Closing the lower end of a gripper's air cylinder, this part also seats the gripper on the user's plate, which has a 42 mm spigot, a 4 mm pin at 168° on a 54 mm circle, and M5 screws at 30, 150 and 270° on a 56 mm circle. Measured from the housing's underside, the cylinder mouth is 42.8 mm wide and 4.2 deep with a seal seat 46.6 by 1.15; M3 threads lie on a 54 mm circle 35° either side of each M5 screw, a 3.06 mm dowel hole at 318° on that circle, two air risers 26 mm out and 8.5 either side of the 30° line, each with a seal seat 6 by 0.8 round its mouth, an air passage opening 3 mm up the mouth's wall at 7°, and 8 mm switch grooves at 90, 210 and 330° reaching in to 28 mm radius. The piston's 18 mm hub must stop 0.5 mm above the underside, its outer face staying at 4.1; proof pressure is 1.05 MPa, the air is dry, and 600 are needed yearly.

Nearly every fit here is round about one axis, so I turn the cap from 7075-T6 bar, then drill and notch it, and anodise it.

The flange is 64 mm across and 4 mm thick. A 42.74 mm spigot enters the cylinder's mouth with 0.06 mm of play and centres the cap. It also forms the inner wall of the seal's seat.

A recess 42 mm wide and 2 mm deep takes the user's spigot. Above it a dish receives the piston's hub, which leaves a disc 24 mm wide and 2.5 mm thick. The recess leaves the floor free over 42 mm, so I take it as a plate 2.5 mm thick throughout, resting at the recess's edge. Air at proof pressure gives 1.25 × 1.05 × 21² / 2.5² = 93 MPa. The piston, driven down by the same pressure, is worse: up to 1.05 × π × 21² = 1455 N on the rim of its 18 mm hub bends the middle with 1455 / (8π) × (0.67 × (1 − 9²/21²) + 2.66 × ln(21/9)) = 162 N mm per mm, or 6 × 162 / 2.5² = 156 MPa. At the recess's corner, where only 2 mm joins the floor to the flange, a stiffly held edge would see 6 × 1455 / (4π) × (1 − 9²/21²) / 2² = 142 MPa. 7075-T6 yields at about 500 MPa, so the floor holds three times over.

Six countersinks are deep enough to keep the M3 heads 0.2 mm under the mounting face. A notch 4 mm wide and 2.3 mm deep across the spigot leads air from the passage to the dish. Rounded notches, 9.5 mm wide, keep the switch grooves open. Two M3 threads continue the risers.

The part in CadQuery (millimetres):

```python
"""Base cap; z = 0 is the mounting face, and the housing's underside lies at z = 4."""

import math
import cadquery as cq

JAWS, FIRST_JAW_ANGLE = 3, 90
JAW_ANGLES = [FIRST_JAW_ANGLE + n * 360 / JAWS for n in range(JAWS)]
SECTOR_ANGLES = [(a + 180) % 360 for a in JAW_ANGLES]  # the flats, each opposite a jaw
LABEL_ANGLE, PORT_ANGLE, PIN_ANGLE = SECTOR_ANGLES
EDGE = 0.3  # broken edges
SINK_ANGLE = 90
FLAT_R = 32
MOUNT_PCD, MOUNT_HOLE_D = 56, 5.5  # for three ISO 4762 M5 screws
BORE_MOUTH_D = 42.8
PORT_OFFSET = 8.5
RISER_R = 26
CAP_D, CAP_T, CAP_NOTCH_W = 64, 4, 9.5
SPIGOT_H, SPIGOT_PLAY = 3.8, 0.06
CAP_DISH_D, CAP_DISH_DEPTH = 24, 3.3
AIR_NOTCH_W, AIR_NOTCH_DEPTH = 4, 2.3  # across the spigot, from the opening passage to the dish
REGISTER_D, REGISTER_DEPTH, BASE_PIN_D = 42, 2, 4  # H9 centring recess and pin hole
CAP_SCREW_PCD, CAP_SCREW_SPREAD, PIN_SPREAD = 54, 35, 18  # angles from the middle of a flat
DOWEL_D = 3
DOWEL_PRESS = 0.02
DOWEL_SPREAD = 48  # at this angle the body has no other hole, so the cap goes on one way only
PLUG_M = 3
HEAD_SINK = 0.2  # screw heads and dowel under a bearing face
SCREW_HEAD_D = 6
SCREW_RIM = 0.1
SCREW_HOLE_D = 3.4
SPIGOT_D = BORE_MOUTH_D - SPIGOT_PLAY
COVER_SINK_D = SCREW_HEAD_D + 2 * SCREW_RIM
CAP_SINK_D = COVER_SINK_D + 2 * HEAD_SINK
AIR_NOTCH_ANGLE = PORT_ANGLE - math.degrees(math.asin(2 * PORT_OFFSET / BORE_MOUTH_D))
PISTON_LEVEL = CAP_T + SPIGOT_H - CAP_DISH_DEPTH


def polar(angle, r, side=0.0):
    """The point r out along the direction angle, side to the left of it."""
    a = math.radians(angle)
    return (r * math.cos(a) - side * math.sin(a), r * math.sin(a) + side * math.cos(a))


CAP_SCREW_PLACES = [polar(a + way * CAP_SCREW_SPREAD, CAP_SCREW_PCD / 2) for a in SECTOR_ANGLES for way in (-1, 1)]
MOUNT_PLACES = [polar(a, MOUNT_PCD / 2) for a in SECTOR_ANGLES]
RISER_PLACES = [polar(PORT_ANGLE, RISER_R, side) for side in (-PORT_OFFSET, PORT_OFFSET)]
DOWEL_PLACE = polar(LABEL_ANGLE + DOWEL_SPREAD, CAP_SCREW_PCD / 2)
BASE_PIN_PLACE = polar(PIN_ANGLE + PIN_SPREAD, CAP_SCREW_PCD / 2)


def from_below(places):
    """These places in the coordinates of the underside, whose y is reversed."""
    return [(x, -y) for x, y in places]


top = CAP_T + SPIGOT_H
dowel_d = DOWEL_D - DOWEL_PRESS
top_plane = cq.Workplane("XY", origin=(0, 0, top))
flange_plane = cq.Workplane("XY", origin=(0, 0, CAP_T))
underside = cq.Workplane(cq.Plane(origin=(0, 0, 0), xDir=(1, 0, 0), normal=(0, 0, -1)))

# Flange
cap = (
    cq.Workplane("XZ")
    .polyline([
        (0, REGISTER_DEPTH), (REGISTER_D / 2, REGISTER_DEPTH), (REGISTER_D / 2, EDGE), (REGISTER_D / 2 + EDGE, 0),
        (CAP_D / 2 - EDGE, 0), (CAP_D / 2, EDGE), (CAP_D / 2, CAP_T), (SPIGOT_D / 2, CAP_T), (SPIGOT_D / 2, top - EDGE),
        (SPIGOT_D / 2 - EDGE, top), (CAP_DISH_D / 2 + CAP_DISH_DEPTH, top), (CAP_DISH_D / 2, PISTON_LEVEL), (0, PISTON_LEVEL),
    ])
    .close()
    .revolve(360, (0, 0, 0), (0, 1, 0))
)

# Notches under the switch grooves, holes for the mounting bolts
cap = cap.copyWorkplane(top_plane).polarArray(FLAT_R, JAW_ANGLES[0], 360, JAWS).hole(CAP_NOTCH_W)
cap = cap.copyWorkplane(top_plane).pushPoints(MOUNT_PLACES).hole(MOUNT_HOLE_D)

# Screws, dowel, the user's pin and the two base ports
cap = (
    cap.copyWorkplane(underside)
    .pushPoints(from_below(CAP_SCREW_PLACES))
    .cskHole(SCREW_HOLE_D, CAP_SINK_D, SINK_ANGLE)
)
cap = cap.copyWorkplane(flange_plane).pushPoints([DOWEL_PLACE]).cskHole(dowel_d, dowel_d + 2 * EDGE, SINK_ANGLE)
cap = (
    cap.copyWorkplane(underside)
    .pushPoints(from_below([BASE_PIN_PLACE]))
    .cskHole(BASE_PIN_D, BASE_PIN_D + 2 * EDGE, SINK_ANGLE)
)
cap = cap.copyWorkplane(top_plane).pushPoints(RISER_PLACES).hole(PLUG_M)

# Way for the opening air
air_notch = (
    cq.Workplane("XY", origin=(0, 0, top))
    .box(CAP_D / 2, AIR_NOTCH_W, 2 * AIR_NOTCH_DEPTH, centered=(False, True, True))
    .rotate((0, 0, 0), (0, 0, 1), AIR_NOTCH_ANGLE)
)
result = cap.cut(air_notch)
```
